- Houses the electronics on the back of a wearable robot. A separate cover closes it.
- Datum: centre of the mounting face; x right, y up, z rearward, in mm.
- Mount: four M4 bolts at x ±25, y ±30, ending at z 9, with flange nuts inside.
- Power board: 100 by 100 by 1.6, M3 holes at ±45.
- Inertial board: 24 by 22, the long side along y, fixed rigidly to the floor round x 0, y 0; two 2.2 tapping screws, at x 7.5, y 8.5 and x −7.5, y −8.5.
- Leads come with plugs on, which need openings 12 high. Each side: 12 wide at y 12 and 27, 14 at y −28. Bottom: 22 at x 6, 14 at x −22, 10 at x 28. Top: 10 at x −24.
- A pull on a lead must not reach its socket.
- Cover: one M4 screw at each side, y −27, z 40.
- Room: 74 deep with the cover.
- Indoors; two a year.

Everything stacks from the floor. The bolts end at z 9, and the screw heads on the inertial board, which sits on 4 mm bosses, near 10. The power board therefore stands on four 9 mm pillars at z 18, which leaves 8 mm for its solder tails. Its screws go into brass inserts, since the board comes out for repair.

The tray is 120 by 126 mm and 46 deep, with 2.5 mm walls. That leaves 7.5 mm beside the board and 10.5 above and below it. In this gap a small tongue stands out of the wall at the openings. A lead is tied down on it, so a pull ends at the tie, and a barb keeps the tie from slipping off. The USB opening has no tongue, so that lead has to be held outside the box.

Ten tongues, ten lead openings and the bosses would make a costly mould. Sintered in PA12 they add nothing but a little powder, which suits two a year.

The model, in CadQuery:

```python
"""Back box."""

import cadquery as cq

CLEAR = {2: 2.4, 2.5: 2.9, 3: 3.4, 4: 4.5}  # clearance holes
INSERT_M3 = (4, 5)
BOX_W = 120
BOX_H = 126
TRAY_D = 46
BOX_WALL = 2.5
COVER_SCREW = (-27, 40)
BOX_BOLTS = [(x, y) for x in (-25, 25) for y in (-30, 30)]
BOARD_T = 1.6
BOARD_AT = 18
BOARD_HOLE = 45
BOARD_SCREWS = [(x * BOARD_HOLE, y * BOARD_HOLE) for x in (-1, 1) for y in (-1, 1)]
BUS_Y = 12
FEED_Y = 27
SENSOR_Y = -28
SUPPLY_X = 6
USB_X = -22
BENCH_X = 28
CHEST_X = -24
OPENING_H, TONGUE, TIE_SIZE, SUPPLY_SPREAD = 12, (4, 3, 4.5), (2.5, 1), 4.5  # plug openings and cable ties
SENSOR_SCREWS = ((-8.5, 7.5), (8.5, -7.5))
SENSOR_BOSS = 4


def bore(d, depth, points, top):
    """Upright cylinders that reach down from the height top."""
    return cq.Workplane("XY", origin=(0, 0, top)).pushPoints(points).circle(d / 2).extrude(-depth)


BASE_SENSOR = [(y, -x) for x, y in SENSOR_SCREWS]  # the sensor board is turned by -90 degrees
TONGUE_Z = BOARD_AT + BOARD_T - 0.1
# local x points up, local y into the box
BOX_TIES = [cq.Plane((k * (BOX_W / 2 - BOX_WALL), y, TONGUE_Z), (0, 0, 1), (0, -k, 0))
            for k in (-1, 1) for y in (BUS_Y, FEED_Y, SENSOR_Y)]
BOX_TIES += [cq.Plane((x, k * (BOX_H / 2 - BOX_WALL), TONGUE_Z), (0, 0, 1), (k, 0, 0))
             for x, k in ((CHEST_X, 1), (SUPPLY_X - SUPPLY_SPREAD, -1), (SUPPLY_X + SUPPLY_SPREAD, -1), (BENCH_X, -1))]


def tongue(at):
    """A lead is tied down on it; the barb keeps the tie on."""
    wide, high, long = TONGUE
    neck = TIE_SIZE[0] + 0.7
    return (
        cq.Workplane(at)
        .polyline([(0, 0), (0, long), (-high - 1.2, long), (-high - 1.2, neck), (-high, neck), (-high, 0)])
        .close()
        .extrude(wide / 2, both=True)
    )


cavity = (
    cq.Workplane("XY", origin=(0, 0, BOX_WALL))
    .rect(BOX_W - 2 * BOX_WALL, BOX_H - 2 * BOX_WALL)
    .extrude(TRAY_D)
    .edges("|Z")
    .fillet(1)
)
box = (
    cq.Workplane("XY")
    .rect(BOX_W, BOX_H)
    .extrude(TRAY_D)
    .edges("|Z")
    .fillet(3)
    .cut(cavity)
    .union(bore(9, BOARD_AT, BOARD_SCREWS, BOARD_AT))
    .cut(bore(*INSERT_M3, BOARD_SCREWS, BOARD_AT))
    .cut(bore(3, 8, BOARD_SCREWS, BOARD_AT))
    .union(bore(5.5, SENSOR_BOSS, BASE_SENSOR, BOX_WALL + SENSOR_BOSS))
    .cut(bore(1.7, 5.5, BASE_SENSOR, BOX_WALL + SENSOR_BOSS))
    .cut(bore(CLEAR[4], BOX_WALL, BOX_BOLTS, BOX_WALL))
    .cut(cq.Workplane("YZ").center(*COVER_SCREW).circle(CLEAR[4] / 2).extrude(BOX_W, both=True))
)

# openings that pass the plugs
for k in (-1, 1):
    for y, wide in ((BUS_Y, 12), (FEED_Y, 12), (SENSOR_Y, 14)):
        opening = cq.Workplane("XY").box(BOX_WALL, wide, OPENING_H).edges("|X").fillet(1.5)
        box = box.cut(opening.translate((k * (BOX_W - BOX_WALL) / 2, y, TONGUE_Z + OPENING_H / 2)))
for x, wide, k in ((SUPPLY_X, 22, -1), (USB_X, 14, -1), (BENCH_X, 10, -1), (CHEST_X, 10, 1)):
    opening = cq.Workplane("XY").box(wide, BOX_WALL, OPENING_H).edges("|Y").fillet(1.5)
    box = box.cut(opening.translate((x, k * (BOX_H - BOX_WALL) / 2, TONGUE_Z - (x == USB_X) + OPENING_H / 2)))
for at in BOX_TIES:
    box = box.union(tongue(at))

result = box
```
